This part locks a drone's folding arm straight. Users work it bare-handed, every day, in dust and spray. Positions run outward along the arm from the hinge pin.

Requirements:
- It draws the two hinge halves together at their joint face, x = 9.
- Inner half: male thread M48 x 1.5 from -28 to -18, then a 44 mm barrel up to the face.
- Outer half: a 44 mm barrel from the face to 19, then 41 mm to 74. A greased O-ring stands slightly proud of the 44 mm barrel at 15.5.
- Unlocked, it stays on the outer arm and clears the joint face. A rubber stop sits at 75.
- An 8 mm hose runs 35 mm below the arm's axis.
- Load: 150 N upward, 330 mm beyond the face.
- 2,400 a year.

All its work is round and along one axis, so the sleeve is turned from 6061-T6 tube; bore and thread come from one chucking and run true.

It screws onto the inner half, and an inner lip of 41.3 mm pulls on the step at x = 19. If it carried the whole moment, 49.5 N m about the barrel's edge, it would pull 49.5 / 0.022 = 2.3 kN. That is 12 MPa on the lip's 181 mm², and 6 MPa in the thinnest wall, beside the thread relief.

The bore is 44.2 mm: close enough to guide both barrels, with room for hard anodising, which the greased thread needs against wear. A taper behind the relief leads the O-ring in.

At 53 mm long it slides back to x = 22 against the rubber stop, 13 mm clear of the joint face. The outside is 53 mm, knurled for wet hands, and stays 4.5 mm from the hose. The nose tapers to 47 mm.

The part in CadQuery (millimetres):

```python
"""Lock sleeve."""

import cadquery as cq

BARREL_D = 44
THREAD_D = 48
THREAD_SPAN = (-28, -18)
TONGUE_D = 41
TONGUE_SHOULDER = 19
SLEEVE_D, SLEEVE_END, SLEEVE_NOSE = 53, 25, (47, 8)
SLEEVE_FIT = BARREL_D + 0.2                     # leaves room for the hard anodising


def profile(points):
    """The half section of a turned piece from (diameter, place along the axis)."""
    return cq.Workplane("XY").polyline([(s, d / 2) for d, s in points]).close()


SLEEVE_RELIEF = (THREAD_D + 0.5, THREAD_SPAN[1] + 1, THREAD_SPAN[1] + 4)
SLEEVE_OUTSIDE = [(SLEEVE_D - 2, THREAD_SPAN[0]), (SLEEVE_D, THREAD_SPAN[0] + 1), (SLEEVE_D, SLEEVE_END - SLEEVE_NOSE[1]), (SLEEVE_NOSE[0], SLEEVE_END - 2), (SLEEVE_NOSE[0], SLEEVE_END)]
SLEEVE_BORE = [(SLEEVE_FIT + 1.4, SLEEVE_RELIEF[2]), (SLEEVE_FIT, SLEEVE_RELIEF[2] + 1.2), (SLEEVE_FIT, TONGUE_SHOULDER), (TONGUE_D + 0.3, TONGUE_SHOULDER), (TONGUE_D + 0.3, SLEEVE_END)]

d, start, end = SLEEVE_RELIEF

result = profile(
    SLEEVE_OUTSIDE + SLEEVE_BORE[::-1] + [(d, end), (d, start), (THREAD_D, start), (THREAD_D, THREAD_SPAN[0])]
).revolve(360, (0, 0, 0), (1, 0, 0))
```
